Rear wall of a dough divider's cabinet, 100 a year, washed daily. Distances in mm run left from the cabinet's right side, seen from the front; heights from the floor.

- Skirt ends at 80. The base plate (110 to 118) butts against the inside.
- The right wall stops 41 short of the rear face. The left shell joins along a line from 798 (height 80) to 626 (height 825.5), where it ends.
- The top's underside is at 1,018. Its lip hangs outside, inside radius 2.5; M6 at 50 and 290, height 1,004.
- The hopper passes over: underside 903, right flank 343 at height 1,015.5, tapering to 368 at its floor. Its bracket, from 385 to 485, folds over this wall from height 896.5; M6 at 405 and 465, height 861.5.
- The slide's drive arm moves 230 inside the wall, between 112 and 362, from height 902 up; at its left end it comes within 10 of the cylinder.
- Left of the hopper a conveyor's gearmotor stands inside, 48 from the hopper, with nothing over the gap. The drive belt runs inside the wall, up to height 435.
- Drive braces inside, tapped M10: 435/825, 250/500.
- Control box outside, M5: 345/462, 345/538, 355/557, 355/723, 420/500, 440/550, 520/484.5, 520/575.5, 595/612.5, 595/727.5; 450, 505 and 560 at 632 and 728.
- Cable glands, 22 across: 390, 480, 560 at 455; 350 to 510 every 40 at 765.

Screws enter from outside.

The wall closes the rear, steadies the drive and carries the control box. It is 2 mm stainless 304, which stands daily washing, laser cut and bent once to an inside radius of 2.5 mm. The bend takes it round the right rear corner, so the joint with the side wall lies on a flat face.

It ends at 1,015.5 mm, where the bend of the top's lip begins. The upper left corner is cut away down to 895 mm and, at the top, across to 330 mm. That leaves 8 mm under the hopper and, at the top, 13 mm beside it; the inner corner has a 5 mm radius, which ends where the bracket begins.

A cut straight down at 330 mm would not be safe. The hopper tapers, so the gap beside it would widen to at least 38 mm at its floor, and the slide's drive arm closes on the cylinder 230 mm behind it; ISO 13857 asks for 850 mm behind a slot that wide. So the cut's right edge follows the hopper's rounded side, at most 13 mm off, as far as 380 mm, then drops straight to 895 mm, 5 mm clear of the bracket; 120 mm is then enough on that side.

The cut also leaves the cabinet open left of the hopper. A hand can pass between hopper and gearmotor, through 48 mm, to the drive belt 460 mm below the wall's edge; 850 mm is asked there too. Before the machine runs, a screwed-on cover must close that side, from the wall's edge to the cylinder, with no gap over 20 mm. The model doesn't have this cover yet.

Since the screws come from outside, the M5 and M6 places are 6.4 and 8.7 mm holes for self-clinching nuts. The braces have their own threads and need only 11 mm clearance holes. The gland holes are 26 mm, so the glands pass through without touching.

CAD program (CadQuery, mm):

```python
"""Back."""

import math

import cadquery as cq

BEND_R = {1: 1, 1.5: 1.6, 2: 2.5, 3: 4, 8: 13}
CLINCH_HOLE = 8.7
T = 2
DEPTH = 516
SKIRT_Z = 80
TOP_Z = 1018
SEAM_X = -798
SEAM_ANGLE = 13
SEAM_Y = 475
TOP_SCREWS = [(x, TOP_Z - 14) for x in (-290, -50)]
XC = -435
ZD = 1025
GEAR_Z = 505
STAYS = [(0, 320), (185, -5)]
HOPPER_FLOOR = (-65, 65, 172, 260, -120)
HOPPER_T = 1.5
REST_Z = ZD + HOPPER_FLOOR[4] - HOPPER_T
REST_SCREWS = [(x, -42) for x in (-30, 30)]
BOX_AT = cq.Plane(origin=(-450, DEPTH, 610), xDir=(-1, 0, 0), normal=(0, 1, 0))
DEVICES = {"Drive": ((85, 150, 110), [(-95, 30)]), "Transformer": ((85, 75, 80), [(70, -80)]),
           "Contactor": ((45, 80, 85), [(x, 70) for x in (0, 55, 110)]), "Fuses": ((54, 60, 70), [(-105, -110)]), "Relay": ((22.5, 99, 114), [(145, 60)])}
DEVICE_SCREWS = [(x, y + s * (size[1] / 2 + 8)) for size, places in DEVICES.values() for x, y in places for s in (-1, 1)]
EARTHS = [(-30, -110), (-10, -60)]
POWER_GLANDS, SAFETY_GLANDS = [(x, -155) for x in (-60, 30, 110)], [(x, 155) for x in range(-100, 61, 40)]


def behind():
    return cq.Workplane("XZ", origin=(0, DEPTH, 0))


def bore(plane, d, depth, places):
    return cq.Workplane(plane).pushPoints(places).circle(d / 2).extrude(depth)


r = BEND_R[T]
height = TOP_Z - r - SKIRT_Z

# Sheet with its side flange bent forward
body = (
    cq.Workplane("XY", origin=(0, 0, SKIRT_Z))
    .moveTo(0, SEAM_Y)
    .lineTo(0, DEPTH - T - r)
    .tangentArcPoint((-T - r, DEPTH), relative=False)
    .lineTo(SEAM_X - 1, DEPTH)
    .lineTo(SEAM_X - 1, DEPTH - T)
    .lineTo(-T - r, DEPTH - T)
    .tangentArcPoint((-T, DEPTH - T - r), relative=False)
    .lineTo(-T, SEAM_Y)
    .close()
    .extrude(height)
)

# Sloping seam
seam = (
    behind()
    .polyline([
        (SEAM_X, SKIRT_Z),
        (SEAM_X + height * math.tan(math.radians(SEAM_ANGLE)), SKIRT_Z + height),
        (SEAM_X - 10, SKIRT_Z + height),
        (SEAM_X - 10, SKIRT_Z),
    ])
    .close()
    .extrude(T)
)

# clears the hopper; the right edge follows its side, at most 13 off, then clears its bracket
hopper = (
    behind()
    .polyline([(-700, 895), (-380, 895), (-380, 905), (-360, 927), (-348, 950), (-338, 982), (-322, 1050), (-700, 1050)])
    .close()
    .extrude(T)
    .edges("|Y and <Z")
    .fillet(5)
)

back = behind().plane
result = (
    body.cut(seam)
    .cut(hopper)
    .cut(bore(back, 11, T, [(XC + x, GEAR_Z + z) for x, z in STAYS]))
    .cut(bore(back, CLINCH_HOLE, T, TOP_SCREWS + [(XC + x, REST_Z + z) for x, z in REST_SCREWS]))
    .cut(bore(BOX_AT, 6.4, -T, DEVICE_SCREWS + EARTHS))
    .cut(bore(BOX_AT, 26, -T, POWER_GLANDS + SAFETY_GLANDS))
)
```
